A robot arm's shoulder has no through shaft, because its wires leave along the axis. Each side needs a short hollow pivot, two for every arm, so 300 a year.

- Datum: the outer face of the printed piece that holds the pivot.
- Inward, that piece has a reamed 10 mm bore. On one side it grips for 22 mm, then opens into a wire space. On the other it grips for 15 mm, followed by a 10.3 mm clearance hole. The fit must be permanent without cracking the plastic.
- Outward, a ball bearing of 10 mm bore and 6 mm width starts 6 mm from the datum. Only its inner ring, 13.8 mm across, may be touched.
- The pivot must end within 15 mm of the datum.
- Sixteen wires, 1.2 mm thick, pass through and twist as the arm swings.
- Belt and weight load the bearing with up to 100 N.

Sixteen wires in a 4 × 4 bundle measure 6.3 mm across the corners, so the bore is 8 mm. Inside a 10 mm bearing that leaves a wall of only 1 mm, which calls for metal. I turn the stub from 303 stainless bar, which machines well and needs no coating.

The load acts at the bearing's middle, 9 mm from the datum face. There 100 × 9 = 900 N mm on a section modulus of 60 mm³ gives 15 MPa, far below what the steel bears.

The shank is 22 mm long and 10.05 mm across. The 0.05 mm of interference strains the printed bore by 0.5 %, which it can hold for good. A collar, 13 mm across and 6 mm long, stops the stub on the print and sets the bearing's place while touching only the inner ring. The journal is 8 mm long, so it passes right through the bearing. Both mouths of the bore are broken by 0.25 mm for the wires.

The model, in build123d:

```python
"""Shoulder stub, turned about z. The datum face is at z = 42, and the bearing lies toward +z."""

from build123d import *

STUB_PRESS = {"shoulder": 0.05, "elbow": 0.04}  # a stub over its reamed bore: 0.5 % of strain, which PETG bears for good
LEAD_IN, DEBURR = 0.4, 0.25
BEARINGS = {"6805": (25, 37, 7, 28.8), "6900": (10, 22, 6, 13.8), "688": (8, 16, 5, 10.6),
            "6800": (10, 19, 5, 12.9), "6702": (15, 21, 4, 17)}  # bore, outside, width, inner ring
STUB_IN, STUB_COLLAR_Y, STUB_OUT, STUB_COLLAR, STUB_BORE = 20, (42, 48), 56, 13, 8
SUB = Mode.SUBTRACT
STANDING = (Align.CENTER, Align.CENTER, Align.MIN)
X, Y, Z = Vector(1, 0, 0), Vector(0, 1, 0), Vector(0, 0, 1)


def place(axis, spot, at, way=1):
    """A place on the line through spot, with its z along the axis or against it."""
    point = {"x": (at, *spot), "y": (spot[0], at, spot[1]), "z": (*spot, at)}[axis]
    return Plane(point, x_dir=Y if axis == "x" else X, z_dir={"x": X, "y": Y, "z": Z}[axis] * way).location


def countersinks(axis, spots, d, mouth, way, depth):
    with Locations(*[place(axis, spot, mouth, way) for spot in spots]):
        Cone(d / 2, d / 2 - depth, depth, align=STANDING, mode=SUB)


ORIGIN = (0, 0)


def turned(profile):
    """The half section of a piece that is turned about z, from (diameter, z)."""
    with BuildSketch(Plane.XZ) as section:
        Polygon(*[(d / 2, z) for d, z in profile], align=None)
    return section.sketch


def deburr(bore, start, end):
    """Breaks both mouths of a bore that wires run through."""
    for mouth, way in ((start, 1), (end, -1)):
        countersinks("z", [ORIGIN], bore + 2 * DEBURR, mouth, way, DEBURR)


journal, (under, over), c = BEARINGS["6900"][0], STUB_COLLAR_Y, LEAD_IN
shank = journal + STUB_PRESS["shoulder"]
with BuildPart() as stub:
    revolve(turned([(STUB_BORE, STUB_IN), (shank - 2 * c, STUB_IN), (shank, STUB_IN + c), (shank, under), (STUB_COLLAR, under), (STUB_COLLAR, over),
                    (journal, over), (journal, STUB_OUT - c), (journal - 2 * c, STUB_OUT), (STUB_BORE, STUB_OUT)]), Axis.Z)
    deburr(STUB_BORE, STUB_IN, STUB_OUT)

result = stub.part
```
